This is the fixed front of a floor-standing cabinet, the frame round its door. Datum: the door's middle, y = 0 on the outer face, y inward.

- Door, about 3 kg: x from −301.5 to 303, z ±194.5, edges 18 deep. It needs 3 mm of gap all round and a stop.
- Hinges: pins at x = −303, y = 0; knuckles 6 mm across and 60 long at z = ±125; leaves lie behind the sheet.
- Latch: its cam turns in behind a catch on the right. The cam's front face is at y = 19.5 and it reaches x = 301.
- Two legs with inner faces at x = ±353, flush with the outer face. M5 threads at y = 33, z = −144 and 166.
- Frame members above z = 212 and below z = −190 leave only x ±333. Between them, from y = 5 inward, cross tubes run above z = 223.5 and below z = −201.5.
- A shelf fills the width between the legs from y = 29 inward, z from −0.5 to 24.5.
- Earth: there is mains in the cabinet, so the panel has its own earth lead, on an M4 x 10 weld stud on the sheet's inside at x = −328, z = 0.
- Cover z from −231 to 221.

It is visible, white, and gets knocked by trolleys. 200 a year.

A visible frame with flanges suits folded sheet: 1.5 mm DC01, laser-cut, with the hinges spot welded and the earth stud welded on before powder coating. The stud's thread and seat are masked, so that the terminal meets bare metal.

Side flanges at x = ±352 go between the legs with 1 mm of play a side, which washers take up, so the panel slides in without scraping paint. They are 45 mm deep round the screws at y = 33 and only 14 mm between them, to clear the shelf. They end at z = −183.5 and 205.5, short of the frame members. Above and below, the sheet narrows to 662 mm to pass between those.

The opening leaves 3 mm round the door, with notches for the hinge knuckles. On the right the edge folds back 18 mm and then 14 mm inward. This lip does two jobs: the door's edge stops on its front at y = 18, and the cam pulls on its back at 19.5, with 9 mm of overlap.

The opening's upper edge has a flange folded back 15 mm, from x = −300 to 300, to stiffen the strip above the door against knocks. This strip is 24 x 1.5 mm and 611 mm long. Left flat, even with its ends held and DC01 at its highest yield, 280 MPa, it bends for good from 9 mm³ x 280 MPa x 8 / 611 mm = 33 N in its middle. The flange raises the section modulus from 9 to about 90 mm³. Even with its ends free to turn and DC01 at its lowest yield, 140 MPa, the strip then takes 90 mm³ x 140 MPa x 4 / 611 mm = 82 N, where a flat one takes 8 N. A hard blow can still bend it. In the flat sheet this flange reaches down to z = 185, where the right edge's folds take up x = 276 to 309, so these end at z = 183. Above them the sheet runs on to x = 306, which keeps the door's gap at 3 mm. The strip below the door needs none, as the cross tube backs it after 3.5 mm.

The model, in CadQuery, still lacks the earth stud:

```python
"""Front panel."""

import cadquery as cq

PANEL_T = 1.5
RUNNER_X = 366
RUNNER_W = 66
FOOT_Z = 158
ARM_Z = 675
LEG_X = 373
LEG_W = 40
LEG_MID = (ARM_Z + FOOT_Z) / 2
CROSS_L = 2 * RUNNER_X - RUNNER_W
CABINET_HALF = LEG_X - LEG_W / 2
DECK_HALF = CROSS_L / 2 - 2
PACKING = 1  # shelf and front panel go in with this play a side, and washers take it up
INSET_HALF = CABINET_HALF - PACKING
FRONT_BOTTOM, FRONT_TOP, FRONT_FLANGE = 174, 627, (222, 611)
FRONT_SCREW_IN, FRONT_SCREW_UP = 33, 155
DOOR_HALF, DOOR_Z, DOOR_H, DOOR_DEEP, DOOR_GAP = 303, 405.5, 389, 18, 3
RIM_HALF, RIM_DEEP, JAMB_TOP, RELIEF = 300, 15, 183, 2  # the flange above the door reaches down to z = 185 in the flat sheet, so the jamb's folds end below that
HINGE_UP = 125
HINGE_L = 60
HINGE_D = 6
CLEAR = {3: 3.4, 4: 4.5, 5: 5.5, 6: 6.6, 10: 11}
BOTH = (-1, 1)
BEND_IN, BEND_OUT = PANEL_T, 2 * PANEL_T  # radii inside and outside a fold


def block(x0, x1, y0, y1, z0, z1):
    return cq.Workplane(origin=(x0, y0, z0)).box(x1 - x0, y1 - y0, z1 - z0, centered=False)


def make_front_panel():
    """About the door's middle; the jamb's lip is the door's stop and the latch's keeper."""
    jamb, opening, (low, high) = DOOR_HALF + DOOR_GAP, DOOR_H / 2 + DOOR_GAP, (z - DOOR_Z for z in FRONT_FLANGE)
    screws = [LEG_MID - DOOR_Z + s * FRONT_SCREW_UP for s in BOTH]

    panel = (
        cq.Workplane("XY", origin=(0, 0, low))
        .moveTo(-INSET_HALF, 45)
        .vLineTo(BEND_OUT)
        .tangentArcPoint((BEND_OUT, -BEND_OUT))
        .hLineTo(INSET_HALF - BEND_OUT)
        .tangentArcPoint((BEND_OUT, BEND_OUT))
        .vLineTo(45)
        .hLineTo(INSET_HALF - PANEL_T)
        .vLineTo(BEND_OUT)
        .tangentArcPoint((-BEND_IN, -BEND_IN))
        .hLineTo(-INSET_HALF + BEND_OUT)
        .tangentArcPoint((-BEND_IN, BEND_IN))
        .vLineTo(45)
        .close()
        .extrude(high - low)
    )
    panel = (
        panel.union(block(-DECK_HALF, DECK_HALF, 0, PANEL_T, FRONT_BOTTOM - DOOR_Z, FRONT_TOP - DOOR_Z))
        .cut(block(-CABINET_HALF, CABINET_HALF, 14, 45, screws[0] + 25, screws[1] - 25))
        .cut(block(-DOOR_HALF - DOOR_GAP / 2, jamb, 0, PANEL_T, -opening, opening))
        .cut(block(0, jamb + 2 * PANEL_T, 0, PANEL_T, -opening, JAMB_TOP + RELIEF))  # room for the jamb's bend
        .cut(block(-RIM_HALF - RELIEF, RIM_HALF + RELIEF, 0, PANEL_T, 0, opening + 2 * PANEL_T))  # and for the upper flange's
    )

    jamb_fold = (
        cq.Workplane("XY", origin=(0, 0, 4 - opening))
        .moveTo(jamb - 14, DOOR_DEEP)
        .hLineTo(jamb - BEND_IN)
        .tangentArcPoint((BEND_IN, -BEND_IN))
        .vLineTo(BEND_OUT)
        .tangentArcPoint((BEND_OUT, -BEND_OUT))
        .hLineTo(jamb + 6)
        .vLineTo(PANEL_T)
        .hLineTo(jamb + BEND_OUT)
        .tangentArcPoint((-BEND_IN, BEND_IN))
        .vLineTo(DOOR_DEEP + PANEL_T - BEND_OUT)
        .tangentArcPoint((-BEND_OUT, BEND_OUT))
        .hLineTo(jamb - 14)
        .close()
        .extrude(JAMB_TOP - (4 - opening))
    )

    # stiffens the strip above the door
    rim = (
        cq.Workplane("YZ", origin=(-RIM_HALF, 0, 0))
        .moveTo(0, opening + 6)
        .vLineTo(opening + BEND_OUT)
        .tangentArcPoint((BEND_OUT, -BEND_OUT))
        .hLineTo(RIM_DEEP)
        .vLineTo(opening + PANEL_T)
        .hLineTo(BEND_OUT)
        .tangentArcPoint((-BEND_IN, BEND_IN))
        .vLineTo(opening + 6)
        .close()
        .extrude(2 * RIM_HALF)
    )
    panel = panel.union(jamb_fold).union(rim)

    # hinge notches
    for s in BOTH:
        panel = panel.cut(
            block(
                -DOOR_HALF - HINGE_D / 2 - 0.5, -DOOR_HALF + HINGE_D / 2 + 0.5,
                0, PANEL_T,
                s * HINGE_UP - HINGE_L / 2 - 1, s * HINGE_UP + HINGE_L / 2 + 1,
            )
        )

    # screw holes through both side flanges
    drill = (
        cq.Workplane("YZ")
        .pushPoints([(FRONT_SCREW_IN, z) for z in screws])
        .circle(CLEAR[5] / 2)
        .extrude(CABINET_HALF, both=True)
    )
    return panel.cut(drill)


result = make_front_panel()
```
